At the rear of a linen drawer this board ties the two sides together and takes the knocks at both ends of the drawer's travel; 80 are needed a year. From its lower edge and centreline, the 14 mm sides are 231 mm high with outer faces at ±484.25 mm and end in five dovetails each, 12 mm long and 12 mm thick at 45 mm pitch, 36 mm wide at their tips, with 14° slopes and inner corners rounded to 7.5 mm, while the 9 mm plywood bottom enters the front face with a 6 mm tongue whose top is at 21 mm. A stop 30 mm wide catches the top 9 mm of the front face at mid-length with an estimated 650 N, two blocks meet the outer 19 mm of the rear face with about 2 kN each when the drawer is slammed, there are 25 mm from front face to case back, and the case leaves 3 mm above for swelling from 7 to 12% moisture.

Swelling decides the timber: quarter-sawn pine grows 231 × 5% × 0.0015 = 1.7 mm in height, inside the 3 mm allowed, and it moves together with sides of the same wood.

The board is 16 mm thick. Its dovetail sockets are 12 mm deep, so 4 mm of wood close them at the rear. They are routed with rounded ends to suit the tails.

The stop pulls at the middle, far from the sides. Even with rigid ends the board alone would bow 650 × 940³ / (192 × 9,000 × 78,800) = 4.0 mm, and up to four times that if the joints yield. The bottom's tongue has only a 6 mm groove to hold it, so it is glued in, but the panel holds only the lower edge. The stop pulls some 205 mm above it, so the top edge bows by more than these sums, which spread the pull over the full height: if the upper half took it all, by twice as much. That half would then see at most 650 × 940 / 4 / (115.5 × 16² / 6) = 31 MPa, and clear pine bears about 80, so the board springs and does not break. The groove is 6.2 mm high and runs right through; the sides cover its ends.

The part in OpenSCAD (millimetres):

```openscad
// Deep back.

$fn = 96;

OPENING_X = 485;
PITCH = 252;
FIT = 0.2;
FRAME_T = 18;
BACK_T = 16;
PLAY = 1.5;
HEADROOM = 3;
FLOOR_Z = 21;
TONGUE = 6;
GROOVE_IN = 6;
GROOVE = [FLOOR_Z - TONGUE, FLOOR_Z + FIT];
// routed half-blind dovetails
TAIL_L = 12;
TAIL_T = 12;
PIN_W = 15;
PIN_EDGE = 3;
SLOPE = 14;
TAIL_R = 7.5;
DEEP_H = PITCH - FRAME_T - HEADROOM;
TAILS = 5;
DEEP_X = OPENING_X - PLAY / 2;
eps = 0.01;

// The middles of the dovetail pins, the half pins at the edges included.
function pin_heights(height) =
    [for (k = [0 : TAILS]) PIN_EDGE + k * (height - 2 * PIN_EDGE) / TAILS];

// Lower and upper z of each tail at its tip, where it is widest; with play, of its socket's floor.
function tail_tips(height, play = 0) =
    let (pins = pin_heights(height), neck = (PIN_W - play) / 2 - TAIL_L * tan(SLOPE))
    [for (k = [0 : TAILS - 1]) [pins[k] + neck, pins[k + 1] - neck]];

// The tails that enter the board's end at +X, run on outward; their inner faces are rounded like the sockets' ends.
module tails(half, height, shoulder_y, play = 0) {
    length = TAIL_L + eps;
    for (tip = tail_tips(height, play))
        hull()
            for (x = [half - TAIL_T + TAIL_R, half + PIN_W - TAIL_R],
                 z = [tip[0] + TAIL_R, tip[1] - TAIL_R])
                translate([x, shoulder_y - TAIL_L, z])
                    rotate([-90, 0, 0])
                        cylinder(h = length, r1 = TAIL_R, r2 = TAIL_R - length * tan(SLOPE));
}

module sockets(half, height, face_y = 0) {
    for (side = [0, 1])
        mirror([side, 0, 0])
            tails(half, height, face_y, FIT);
}

half = DEEP_X;
height = DEEP_H;

module groove() {
    translate([-half - eps, -GROOVE_IN, GROOVE[0]])
        cube([2 * (half + eps), GROOVE_IN + eps, GROOVE[1] - GROOVE[0]]);
}

module back() {
    difference() {
        translate([-half, -BACK_T, 0])
            cube([2 * half, BACK_T, height]);
        groove();
        sockets(half, height);
    }
}

back();
```
